In a thin servo, three compound gears one after another each turn at a third of the speed of the pinion that drives them. Needed: the driven wheel of these gears, one design for all three, 15,000 a year.

- Driving pinion: 7 teeth, module 0.3, pressure angle 25 degrees, profile shift +0.5, 4.2 mm from the wheel's axis.
- The wheel is carried by a pinion of the same tooth form. That pinion's end is turned to 2.215 mm over the teeth for a length of 0.5 mm, up to a shoulder, and the wheel has to pass its torque to it.
- The most heavily loaded of the three carries 0.088 N m at stall.
- Round the wheel there is a recess of 6.78 mm diameter; each layer of the stack is 0.65 mm high.
- It runs in grease.

Three times 7 is 21 teeth. A shift of -0.5 cancels the pinion's +0.5, so the axes stay at 0.3 × 28 / 2 = 4.2 mm. The tips come to 6.64 mm, which leaves 0.07 mm all round in the recess. The face is 0.5 mm, as long as the pinion's turned end, and 0.15 mm of the layer stays free.

At stall the tooth force is 88 mN m / 2.86 mm = 31 N on that narrow face, so the wheel is 16MnCr5, case-hardened over a tough core.

A plain press fit 0.5 mm long would be a poor way to carry the torque. The bore is broached instead: a 1.8 mm core with seven keyways, 0.59 mm wide and reaching 2.2 mm, one for each tooth of the pinion. Each flank then carries about 13 N on 0.1 mm², or some 125 MPa. The open bore lets the broach run straight through.

The model, in CadQuery:

```python
"""Reduction wheel."""

import math
import cadquery as cq

MODULE = 0.3
PRESSURE_ANGLE = 25
SHIFT = 0.5
BACKLASH = 0.008  # off each gear's teeth; with the play of the gears on the pins they run on, the servo's output shaft rocks by 0.9 degrees
PINION_TEETH = 7
WHEEL_TEETH = 21
WHEEL_D = 6.64
WHEEL_FACE = 0.5
WHEEL_CORE = 1.8
WHEEL_BORE = 2.2
KEYWAY = 0.59


def tooth_gap(teeth, shift, tip_d, backlash=BACKLASH):
    """A gap of a spur gear as its hob generates it, on +X."""
    pitch_r, slope, nose = MODULE * teeth / 2, math.radians(PRESSURE_ANGLE), 0.25 * MODULE
    root_r, rim_r = pitch_r + (shift - 1.25) * MODULE, tip_d / 2 + 0.03
    land = math.pi * MODULE / 4 + backlash / 2 - 1.25 * MODULE * math.tan(slope) - nose * math.tan(math.pi / 4 - slope / 2)
    turns = [(math.pi / 2 - slope) * k / 12 for k in range(13)]
    rack = [(land + nose * math.sin(t), root_r + nose * (1 - math.cos(t))) for t in turns]
    rack += [(rack[-1][0] + k / 200 * math.tan(slope), rack[-1][1] + k / 200) for k in range(1, 160)]
    flank = []
    for share in (0, 0.04, 0.14, 0.28, 0.42, 0.56, 0.7, 0.85, 1):
        r = root_r + share * (rim_r - root_r)
        half = max(abs(math.acos(h / r) - math.sqrt(r * r - h * h) / pitch_r) + u / pitch_r for u, h in rack if h <= r)
        flank.append((r * math.cos(half), r * math.sin(half)))
    other = [(x, -y) for x, y in flank]
    return (
        cq.Workplane("XY")
        .moveTo(*flank[0])
        .spline(flank[1:], includeCurrent=True)
        .threePointArc((rim_r, 0), other[-1])
        .spline(other[-2::-1], includeCurrent=True)
        .threePointArc((root_r, 0), flank[0])
        .close()
    )


def hub_spline(teeth, core_d, outer_d, keyway):
    """A wheel's bore, with a keyway for each tooth of its pinion."""
    return (
        cq.Sketch()
        .parray(outer_d / 2, 180 / teeth, 360, teeth)
        .rect(outer_d, keyway)
        .reset()
        .circle(outer_d / 2, mode="i")
        .circle(core_d / 2)
        .clean()
    )


face = WHEEL_FACE
pinion_teeth = PINION_TEETH
core_d = WHEEL_CORE
bore = WHEEL_BORE
keyway = KEYWAY

gap = tooth_gap(WHEEL_TEETH, -SHIFT, WHEEL_D).extrude(face).val()

result = (
    cq.Workplane("XY")
    .circle(WHEEL_D / 2)
    .extrude(face)
    .cut(cq.Workplane("XY").placeSketch(hub_spline(pinion_teeth, core_d, bore, keyway)).extrude(face))
    .polarArray(0, 0, 360, WHEEL_TEETH)
    .eachpoint(lambda loc: gap.moved(loc), combine="cut")
)
```
